A round mast, 44.45 mm across, rises through the flat top of a white plastic tower cover, which has a notch open to the rear so that it can slide off forward. Seen from the mast's axis, the notch reaches 23 mm to the front and to each side and runs back to the cover's rear edge at 31 mm, where another cover begins; this piece closes it against dust, fluids and dropped pens. It must not hold the cover back when that is pulled forward, carries no load, and is needed 40 times a year.

A loose plate that lies on the cover and is threaded over the mast closes the notch without any fastening. When the cover slides forward, the plate stays round the mast. Its rear still lies on the next cover, and its front tips down by some 6 mm, until the hole catches on the mast. With the next cover off too, the plate drops 7 mm, onto the screw heads of the mast's socket. Even there its top stands 2 mm above the level of the cover's underside, so it must be lifted by hand while the cover slides back.

The hole is 45.25 mm, so 0.4 mm is left all round: enough to drop it down a painted tube, too little for a pen. Fluids are not kept out by the plate alone: they would run down the mast through this gap, and creep under a plate that lies dry on the cover. So an O-ring of 42 x 3 mm, of NBR, goes onto the mast right after the plate and is pushed down on it, and the plate lies on a film of silicone grease, on which the cover still slides. Each time a cover has been off, the grease is renewed and the ring pushed down again. In front the outline is a half circle of 36 mm radius about the mast, and the sides run straight back. It overlaps the notch by 13 mm in front and at the sides, which hides the cut edge even when the cover sits a little off.

At the rear the notch is open to the seam between the covers. With a rear edge at 31 mm, flush with the cover's, the grease would have nothing to seal on over a width of 46 mm, and fluids that run off this edge would get in. The plate therefore reaches back to 44 mm and lies on the next cover by 13 mm, in the same grease. That cover's top falls by 0.2 mm over this length, which the grease fills. The next cover still comes off by itself, as it is pulled out to the rear from under the plate. The plate's rear corners have a 4 mm radius.

The piece is flat, so it is routed from ABS sheet, 6 mm thick, and painted like the cover. It must not be laser-cut: the edge of so thick a sheet would melt and char, and burning ABS gives off hydrogen cyanide.

The model, in build123d:

```python
"""Mast collar."""

import math
from build123d import *

WALL = 3  # formed ABS covers
TOWER_SEAM = 877
MAST_Y = 846
MAST_D = 44.45
REAR_LAP = 13  # on the next cover, in grease


def rect(x0, x1, y0, y1, r=0, rear=None):
    return [(x0, y0, r), (x1, y0, r), (x1, y1, rear or r), (x0, y1, rear or r)]


def outline(corners, inset=0):
    """A face through anticlockwise corners (x, y, radius), moved inward by inset."""
    spots, ends, edges = [Vector(c[0], c[1]) for c in corners], [], []
    for k, corner in enumerate(corners):
        a, b = (spots[k] - spots[k - 1]).normalized(), (spots[(k + 1) % len(spots)] - spots[k]).normalized()
        turn = math.atan2(a.cross(b).Z, a.dot(b))
        inward = Vector(-a.Y - b.Y, a.X + b.X).normalized()
        tip = spots[k] + inward * (inset / math.cos(turn / 2))
        r = corner[2] - inset * math.copysign(1, turn) if corner[2:] and corner[2] else 0
        back = r * math.tan(abs(turn) / 2)
        ends.append((tip - a * back, tip + inward * math.copysign(r / math.cos(turn / 2) - r, turn), tip + b * back))
    for before, (start, middle, end) in zip([ends[-1], *ends], ends):
        if (start - before[2]).length > 1e-6:
            edges.append(Edge.make_line(before[2], start))
        if (end - start).length > 1e-6:
            edges.append(Edge.make_three_point_arc(start, middle, end))
    return Face(Wire(edges))


def prism(face, z0, z1, mode=Mode.ADD, plane=Plane.XY):
    extrude(plane.offset(z0) * face, amount=z1 - z0, dir=plane.z_dir, mode=mode)


def rod(d, z0, z1, points=((0, 0),), mode=Mode.ADD, plane=Plane.XY):
    with Locations(*[plane.location * Pos(x, y, (z0 + z1) / 2) for x, y in points]):
        Cylinder(d / 2, z1 - z0, mode=mode)


with BuildPart() as collar:
    prism(outline(rect(-36, 36, -36, TOWER_SEAM - MAST_Y + REAR_LAP, 36, 4)), 0, 2 * WALL)
    rod(MAST_D + 0.8, 0, 2 * WALL, mode=Mode.SUBTRACT)

result = collar.part
```
